Eight diode modules in a sealed outdoor cabinet give off 20 W each, and this part must carry that heat through the back to a finned sink outside. The datum is the centre of a 302 × 64 mm window in the mounting plate, on the plate's front face. The 2 mm plate and the cabinet's back wall have the same window, and the sink's face lies 24 mm behind the datum. Module bases, 93 × 20 mm with 6.3 mm fixing holes 80 mm apart, stand upright, centred on y = 0, at 36 mm pitch from x = −123 to +129. The plate has M4 nuts at x = ±143.5, y = ±45. The sink has M5 threads at x = −105, −33, 39 and 111, y = 7. The plate must come out from the front while the sink stays on the wall. On the plate's face, 151 mm is free to each side and 60 mm up and down. Yearly need: 2,000.

Heat should cross as few joints as possible, so flange and stem are one T section in 6063 aluminium, which conducts well and extrudes easily. It is sawn to 298 mm, and both joint faces are milled flat, because an air gap there would cost more than the metal does.

The stem is 60 mm wide, which leaves 2 mm all round in the window. Over the full 34 mm depth the drop is about 160 × 0.034 / (200 × 0.298 × 0.060) = 1.5 K. The flange, 102 mm wide and 10 mm thick, takes the whole 93 mm module base and gives the module screws threads beyond the stem. Its length leaves room for the plate screws outside the last modules.

Four countersunk holes run from the front through flange and stem to the sink. They lie in the 16 mm gaps between modules, so the plate can be freed without removing a diode.

The part in build123d (millimetres):

```python
"""Heat spreader. A T section, milled flat to 0.05 on both sides: the diodes sit on its flange, and its stem reaches the sink behind the box."""

from build123d import *

BODY_D = 220
SHEET = 1.5  # thickness of the cabinet's back wall
CLEAR = {3: 3.4, 4: 4.5, 5: 5.5, 6: 6.6, 8: 9}  # clearance holes
STRINGS = 16
PLATE_Y = 198
BACK_LEVEL = PLATE_Y - BODY_D + SHEET  # the back wall's inner face
DIODE_FIRST = -204
DIODE_PITCH = 36
DIODES = [DIODE_FIRST + k * DIODE_PITCH for k in range(STRINGS // 2)]
DIODE_FIXINGS = [-40, 40]
SPREADER_X, SPREADER_L, SPREADER_W, SPREADER_T = -81, 298, 102, 10
SPREADER_SCREWS = [(sx * (SPREADER_L / 2 - 5.5), sy * (SPREADER_W / 2 - 6)) for sx in (-1, 1) for sy in (-1, 1)]
STEM_W = 60
SINK_GAP = 2
FACING_STOCK = 0.5
SINK_LEVEL = BACK_LEVEL - SHEET - SINK_GAP
STEM_SCREWS = [(x - SPREADER_X + DIODE_PITCH / 2, 7) for x in DIODES[::2]]  # from the front, so that the panel comes out of a hung box
MODULE_SCREWS = [(x - SPREADER_X, y) for x in DIODES for y in DIODE_FIXINGS]
COUNTERSINK = 11.2  # for M5, ISO 10642


def flipped(points):
    """The mirror image of a line of points."""
    return [(-x, y) for x, y in reversed(points)]


def both_sides(points):
    """A line of points on the right, carried on by its mirror image."""
    return [*points, *flipped(points)]


def spreader_section():
    """As extruded, with stock on flange and stem."""
    with BuildSketch(Plane.YZ) as section:
        Polygon(*both_sides([(STEM_W / 2, SINK_LEVEL - FACING_STOCK), (STEM_W / 2, 0), (SPREADER_W / 2, 0), (SPREADER_W / 2, SPREADER_T + FACING_STOCK)]), align=None)
        fillet(section.vertices(), 1)
    return section.sketch


with BuildPart() as spreader:
    extrude(spreader_section(), SPREADER_L / 2, both=True)
    split(bisect_by=Plane.XY.offset(SPREADER_T), keep=Keep.BOTTOM)
    split(bisect_by=Plane.XY.offset(SINK_LEVEL))
    with Locations(*MODULE_SCREWS):
        Hole(5 / 2)
    with Locations(*SPREADER_SCREWS):
        Hole(CLEAR[4] / 2)
    with Locations(*[(x, y, SPREADER_T) for x, y in STEM_SCREWS]):
        CounterSinkHole(CLEAR[5] / 2, COUNTERSINK / 2, counter_sink_angle=90)

result = spreader.part
```
